- Carries the motor of a desk fan, 0.4 kg, inside a plastic housing. Positions are from the shaft's axis.
- Motor side: two M4 studs at (±19, 0), each with a round metal spacer 8 mm wide behind the plate and a lock nut 7 mm across flats in front.
- The motor's bearing bridge, 29 mm wide and 13 mm high, and its 14 mm round bearing housing must pass through the plate's plane.
- Housing side: four bosses, 6.2 mm wide, at (±28.5, ±9), for ST2.9 screws.
- Room: a circle of 37 mm radius centred 2 mm below the shaft, and no higher or lower than 16 mm from the shaft.
- The motor runs hot for hours, and its nuts must not work loose.
- 50,000 a year.

Nuts tightened on warm plastic lose their grip as it creeps. A steel plate lets them clamp metal on metal, and only its four corners meet the housing.

It is flat, so a progressive die can pierce, window and blank it from galvanised strip 1.52 mm thick, which needs no paint. The outline is 66 × 27 mm with 4.5 mm corner radii, each centred on a screw hole, so every corner has an even margin.

A 30 × 15 mm window passes the bearing bridge with 0.5 mm to spare at each end. The stud holes are 4.3 mm and the screw holes 3.3 mm, loose enough to take up the spread between motor and moulding. From stud to screw is only 9.5 mm along the plate, so a motor weighing 4 N hardly bends it.

The part in CadQuery (millimetres):

```python
"""Motor plate. The motor is nutted to it on two spacers, metal to metal; it rests on the shell only at its corners."""

import cadquery as cq

SCREW_HOLE = 3.3
STUD_X = 19
PLATE_T, PLATE_X, PLATE_Y, PLATE_EDGE, PLATE_WINDOW, STUD_HOLE = 1.52, 28.5, 9, 4.5, (30, 15), 4.3
PLATE_SCREWS = [(x, y) for x in (-PLATE_X, PLATE_X) for y in (-PLATE_Y, PLATE_Y)]

plate = (
    cq.Workplane("XY")
    .rect(2 * (PLATE_X + PLATE_EDGE), 2 * (PLATE_Y + PLATE_EDGE))
    .extrude(PLATE_T)
    .edges("|Z")
    .fillet(PLATE_EDGE)
)
window = cq.Workplane("XY").rect(*PLATE_WINDOW).extrude(PLATE_T).edges("|Z").fillet(1)

result = (
    plate.cut(window)
    .workplane(origin=(0, 0, 0))
    .pushPoints([(-STUD_X, 0), (STUD_X, 0)])
    .circle(STUD_HOLE / 2)
    .cutThruAll()
    .workplane(origin=(0, 0, 0))
    .pushPoints(PLATE_SCREWS)
    .circle(SCREW_HOLE / 2)
    .cutThruAll()
)
```
